- Turns a hand bar's torque into thrust on a chain rivet.
- Datum: the frame's outer face, on the axis; inward is positive.
- Frame: M8 x 1 thread from 0 to 19 mm, mouth countersunk to 8.2. A fixed wall at 23.95 to 26.05 leaves a hollow 8.05 mm wide, its floor 3.9 mm below the axis.
- Push pin: 3.3 mm across, standing 10 mm out of the screw. It must stop at 35.8. Its tail has a knurl 3.4 mm over the crests, 2 to 6 mm behind the screw's tip, and a 118° point ending 8.6 mm behind it.
- Bar: 6 mm, slides crosswise through the outer end. Its 11.5 mm end caps must sweep past the frame's face.
- Loads: 2.5 kN thrust, 3.5 N m.
- Room: 20 mm outside the frame.
- Greased; damp sheds. 100,000 a year.

At this volume a headed and rolled screw beats a turned one. I use 23MnB4 bolt steel, headed in two blows, thread rolled, then drilled, hardened, blackened and oiled.

A 9.5 mm collar stops on the frame's face. The pin's stop at 35.8 mm puts the screw's tip at 25.8, inside the hollow, where an 8 mm thread would foul the floor. So the last 2 mm are a plain 6.4 mm nose. Under the collar a 6.7 mm relief lets the thread run fully in.

The pin's seat is reamed to 3.3 mm for 7.5 mm and ends in the drill's 118° cone, which carries the thrust. About 1.7 mm of wall remains under the thread.

The head is 11 mm across with a 6.2 mm cross hole, 0.2 mm over the bar and countersunk at both ends. The hole lies 7.5 mm from the frame, so the caps clear it by 1.75 mm. The countersinks are 8.6 mm across, because on the round head the hole's rim drops 0.96 mm at its sides, just where the bar bears under torque. At 7.6 mm they would go only 0.7 mm deep and leave it sharp there; at 8.6 mm they go 1.2 mm deep and break the edge all round.

The part in CadQuery (millimetres):

```python
"""Screw. Its axis is Z, with the head up. Its origin is the collar's face, which stops on the frame's outer face; inward is negative here."""

from math import radians, tan
import cadquery as cq

THREAD_D = 8
DRILL_POINT = 118
HEAD_D, HEAD_END, HEAD_R = 11, 13.5, 0.5
COLLAR_D, COLLAR_L = 9.5, 2
SHANK_L, NOSE_D, NOSE_L, NOSE_CHAMFER = 23.8, 6.4, 2, 0.4  # the plain nose enters the hollow in the frame's fixed wall
RELIEF_D, RELIEF_L = 6.7, 2  # lets the thread run in up to the collar
BAR_X, BAR_HOLE, BAR_SINK = 7.5, 6.2, 8.6  # the cross hole is countersunk at both ends, deep enough to break its rim at the head's sides too
SEAT_D, SEAT_L, SEAT_DRILL, SEAT_DEPTH = 3.3, 7.5, 3.1, 8  # the pin's seat, drilled and reamed
TIP = -SHANK_L - NOSE_L


def slope(degrees):
    return tan(radians(degrees))


def seat_floor(d):
    """How deep the drill's cone lies in the screw's tip at diameter d."""
    return SEAT_DEPTH + (SEAT_DRILL - d) / 2 / slope(DRILL_POINT / 2)


screw = (
    cq.Workplane("XZ")
    .polyline([
        (SEAT_D / 2, TIP),
        (NOSE_D / 2, TIP),
        (NOSE_D / 2, -SHANK_L),
        (THREAD_D / 2, (THREAD_D - NOSE_D) / 2 - SHANK_L),
        (THREAD_D / 2, -RELIEF_L),
        (RELIEF_D / 2, -RELIEF_L),
        (RELIEF_D / 2, 0),
        (COLLAR_D / 2, 0),
        (COLLAR_D / 2, COLLAR_L),
        (HEAD_D / 2, COLLAR_L),
        (HEAD_D / 2, HEAD_END),
        (0, HEAD_END),
        (0, TIP + seat_floor(0)),
        (SEAT_DRILL / 2, TIP + SEAT_DEPTH),
        (SEAT_DRILL / 2, TIP + SEAT_L),
        (SEAT_D / 2, TIP + SEAT_L),
    ])
    .close()
    .revolve(360, (0, 0), (0, 1))
)
screw = screw.edges("%CIRCLE").edges(cq.selectors.RadiusNthSelector(-1)).fillet(HEAD_R)
screw = screw.faces("<Z").edges(cq.selectors.RadiusNthSelector(-1)).chamfer(NOSE_CHAMFER)

for side in (-1, 1):
    plane = cq.Plane(origin=(0, side * HEAD_D / 2, BAR_X), xDir=(0, 0, 1), normal=(0, side, 0))
    screw = (
        screw.copyWorkplane(cq.Workplane(plane))
        .pushPoints([(0, 0)])
        .cskHole(BAR_HOLE, BAR_SINK, 90, depth=HEAD_D / 2)
    )

result = screw
```
